Users of a wood feeder change its speed by swapping a pair of spur gears. This is the large gear of the second pair.

1. It meshes with a 14-tooth pinion of module 2, 20 degrees, whose profile is shifted by +0.4 against undercut.
2. Shaft centres are fixed at 58 mm.
3. The ratio is 44:14, and either gear may drive.
4. Both shafts have the same end: 14.95 mm round, with two flats 11.95 mm across. The seat is 12.2 mm long and ends in a shoulder for the nut's washer.
5. Worst running torque on this gear is 40 N m, at 41 rpm; its top speed is 82 rpm.
6. It runs with a little grease, in some dust, and must slide on and off by hand.
7. 3,000 a year.

With 14 teeth on the other side and 58 mm centres at module 2, this gear has 44 teeth. The pinion's +0.4 shift has to be given back here, so the teeth are shifted by -0.4. That keeps the centres and makes the gear 90.4 mm over its tips. The teeth are cut 0.2 mm thin for backlash.

Its shape is the same all through its thickness: teeth outside, a bore with two flats inside. A powder press makes both in one stroke, so I choose sintered steel, hardened for wear. No broaching or hobbing follows.

The bore is 15 mm with 12 mm across the flats, 0.05 mm over the shaft, so it slides on by hand and needs no loose key.

It is 12 mm wide. The seat is 0.2 mm longer, so the washer tightens on the shaft's shoulder. At 40 N m the teeth carry 40 / 0.044 = 910 N, about 38 N per mm2 of width times module, or roughly 100 MPa at the root.

CAD program (CadQuery, mm):

```python
"""Spare gear."""

import math
import cadquery as cq

MODULE = 2
BACKLASH = 0.2
SPARE_GEARS = (14, 44)
SPARE_SHIFT = 0.4
GEAR_W = 12
SHAFT_D = 15
SHAFT_FLATS = 12


def polar(r, angle):
    return r * math.cos(math.radians(angle)), r * math.sin(math.radians(angle))


def tan(angle):
    return math.tan(math.radians(angle))


def double_d(d, flats, length):
    """The bore that keys the gear to its shaft: a circle with two flats, which face y."""
    slab = cq.Workplane("XY").rect(d + 2, flats).extrude(length)
    return cq.Workplane("XY").circle(d / 2).extrude(length).intersect(slab)


def gear_plan(teeth, module=MODULE, shift=0):
    """Involute teeth of 20 degrees, with a tooth on +x."""
    pitch = module * teeth / 2
    base, tip, root = pitch * math.cos(math.radians(20)), pitch + MODULE * (1 + shift), pitch - MODULE * (1.25 - shift)

    def half(r):
        pressure = math.acos(min(base / r, 1))
        return math.degrees((math.pi * module / 2 + 2 * shift * module * tan(20) - BACKLASH) / 2 / pitch + tan(20) - math.radians(20) - math.tan(pressure) + pressure)

    low = max(base, root + 0.7)
    mid, toe = (low + 1.2 * tip) / 2.2, math.degrees(0.45 / root)
    plan = cq.Workplane("XY").moveTo(*polar(root, -half(low) - toe))
    for a in (360 * k / teeth for k in range(teeth)):
        plan = (
            plan.lineTo(*polar(low, a - half(low)))
            .threePointArc(polar(mid, a - half(mid)), polar(tip, a - half(tip)))
            .threePointArc(polar(tip, a), polar(tip, a + half(tip)))
            .threePointArc(polar(mid, a + half(mid)), polar(low, a + half(low)))
            .lineTo(*polar(root, a + half(low) + toe))
            .lineTo(*polar(root, a + 360 / teeth - half(low) - toe))
        )
    return plan.close()


teeth = SPARE_GEARS[1]
shift = -SPARE_SHIFT

gear = gear_plan(teeth, shift=shift).extrude(GEAR_W)
gear = gear.cut(double_d(SHAFT_D, SHAFT_FLATS, GEAR_W))

result = gear
```
